This wheel is the last gear of a small gear motor and turns its output shaft. Datum: the shaft collar's face, z = 0.
- Driven by a 15-tooth pinion, module 0.8, 20° pressure angle, shifted +0.4, at 20.4 mm centres, z 5.6 to 17.6.
- Needed reduction 2.4:1.
- Torque 5.6 Nm both ways, 44 rpm; 389 N at the pitch circle.
- Shaft seat 12.01, pressed against the collar; key 4 × 4 × 12, centred at z 8, standing 1.5 above a 12 mm circle.
- A 0.5 shim and a fixed bearing face at z 16.7 limit the length.
- A fixed 9 mm post stands 20.4 from the axis, up to z 9.3.
- Runs in grease. 5,000 a year, at low cost.

A 2.4:1 step from 15 teeth gives 36. The pinion's +0.4 shift is matched by -0.4 here, which keeps the 20.4 mm centre distance. The tip circle is 29.8 mm, about 1 mm clear of the post.

Straight teeth and two levels suit pressing and sintering, which makes teeth, hub and keyway in one stroke. Hardening follows, and the bore is honed to 12.00 for a 0.01 mm press fit.

The teeth are 10 mm wide and lie wholly within the pinion's width. That is too short for the 12 mm key, so a 23 mm hub lengthens the bore to 16. With 8 mm of straight flank, the key bears 933 N / (8 × 1.5) = 78 MPa.

The keyway clears the key's top by 0.3 mm, so the key drives on its flanks and does not push the wheel off centre. Over the keyway the hub is still 3.7 mm thick.

The model, in CadQuery:

```python
"""Output wheel."""

from math import acos, atan, cos, degrees, pi, radians, sin, tan
import cadquery as cq

STAGES = [(0.5, 12, 48, 20), (0.7, 16, 40, 0), (0.8, 14, 35, 0), (0.8, 15, 36, 0)]  # module, pinion, wheel, helix
WHEEL_W = (6, 4.5, 6, 10)
SHIFT, BACKLASH = 0.4, 0.04  # plus on pinions and minus on wheels; off each tooth
WHEEL_BORE = 12
WHEEL_HUB = 23
WHEEL_HUB_L = 6
KEY_W = 4
KEY_OUT = 1.8
WHEEL_L = WHEEL_HUB_L + WHEEL_W[3]


def polar(r, angle):
    return r * cos(radians(angle)), r * sin(radians(angle))


def tip_d(stage, pinion):
    m, z1, z2, helix = STAGES[stage]
    return m * ((z1 if pinion else z2) / cos(radians(helix)) + 2 + 2 * (SHIFT if pinion else -SHIFT))


def gear_outline(stage, pinion, backlash=BACKLASH):
    """The pinion or the wheel of a stage: 20 degree involute teeth with round roots."""
    m, z1, z2, helix = STAGES[stage]
    z, shift = (z1, SHIFT) if pinion else (z2, -SHIFT)
    lean, pressure = radians(helix), radians(20)
    across = atan(tan(pressure) / cos(lean))
    pitch, tip = m * z / 2 / cos(lean), tip_d(stage, pinion) / 2
    base, root = pitch * cos(across), tip - 2.25 * m
    half = (pi / 2 + 2 * shift * tan(pressure) - backlash / m) / z + tan(across) - across
    foot = max(base, root + 0.3 * m)
    radii = [foot + (tip - foot) * k for k in (0, 0.15, 0.4, 0.7, 1)]
    flank = [(r, degrees(half - tan(acos(base / r)) + acos(base / r))) for r in radii]
    outline = cq.Workplane("XY").moveTo(*polar(foot, -flank[0][1]))
    for at in (360 * k / z for k in range(z)):
        rise = [polar(r, at - a) for r, a in flank]
        fall = [polar(r, at + a) for r, a in reversed(flank)]
        outline = (
            outline.spline(rise[1:], includeCurrent=True)
            .threePointArc(polar(tip, at), fall[0])
            .spline(fall[1:], includeCurrent=True)
            .threePointArc(polar(root, at + 180 / z), polar(foot, at + 360 / z - flank[0][1]))
        )
    return outline.close()


hub = cq.Workplane("XY").circle(WHEEL_HUB / 2).extrude(WHEEL_HUB_L)
teeth = gear_outline(3, False).extrude(WHEEL_W[3]).translate((0, 0, WHEEL_HUB_L))

bore = cq.Workplane("XY").circle(WHEEL_BORE / 2).extrude(WHEEL_L)
key_l = WHEEL_BORE / 2 + KEY_OUT
keyway = (
    cq.Workplane("XY")
    .center(0, key_l / 2)
    .rect(KEY_W, key_l)
    .extrude(WHEEL_L)
    .edges("|Z")
    .fillet(0.25)
)

result = hub.union(teeth).cut(bore.union(keyway))
```
